- The robot's small wooden box needs a front and a rear wall; one drawing should serve for both.
- Datum: the middle of the lower edge. The box is 50.8 mm high.
- Side walls: 5 mm thick, inner faces 70.2 mm apart, butting on this panel's inner face. Each has one finger, 15.04 mm high and centred 25.4 mm up, that reaches 3 mm past that face.
- Floor: two fingers, 15.04 mm wide, centred 15.24 mm either side of the middle. They also reach 3 mm past the inner face, and their tops are 3 mm up.
- A loose lid has the same two fingers. At the rear they stand in the wall's top edge and stop the lid from sliding.
- Indoor use, joints glued by hand, two panels a year.

I make it 76.2 mm wide, so that it covers 3 mm of each side wall's 5 mm edge and gives the glue a face to hold. The notches are 15.24 mm long and 3 mm deep: one in each upright edge for the side walls, two in the lower edge for the floor. Each finger has 0.2 mm play.

The same two notches are repeated along the top for the lid. That makes the panel symmetrical both ways, so it fits front or rear, either way up, and can't be glued in wrongly.

In 5 mm plywood the 3 mm fingers end 2 mm below the outer face. The corners show a step, so no finger has to be sanded flush. Laser cutting finishes the part, as it has no drilled holes.

The part in build123d (millimetres):

```python
"""End panel."""

from build123d import *

INCH = 25.4
BOX_W = 3 * INCH
BOX_H = 2 * INCH
PLY = 5
NOTCH = 3  # shallower than the sheet is thick: each corner shows a step
FINGER = 0.6 * INCH
SHORT_FINGERS = 2


def finger_places(count):
    """Middles of the fingers along an edge."""
    return [(2 * k - count + 1) * FINGER for k in range(count)]


with BuildPart() as panel:
    with BuildSketch():
        with Locations((0, BOX_H / 2)):
            Rectangle(BOX_W, BOX_H)
            with GridLocations(BOX_W, 0, 2, 1):
                Rectangle(2 * NOTCH, FINGER, mode=Mode.SUBTRACT)
        with Locations(*[(x, y) for x in finger_places(SHORT_FINGERS) for y in (0, BOX_H)]):
            Rectangle(FINGER, 2 * NOTCH, mode=Mode.SUBTRACT)
    extrude(amount=PLY)

result = panel.part
```
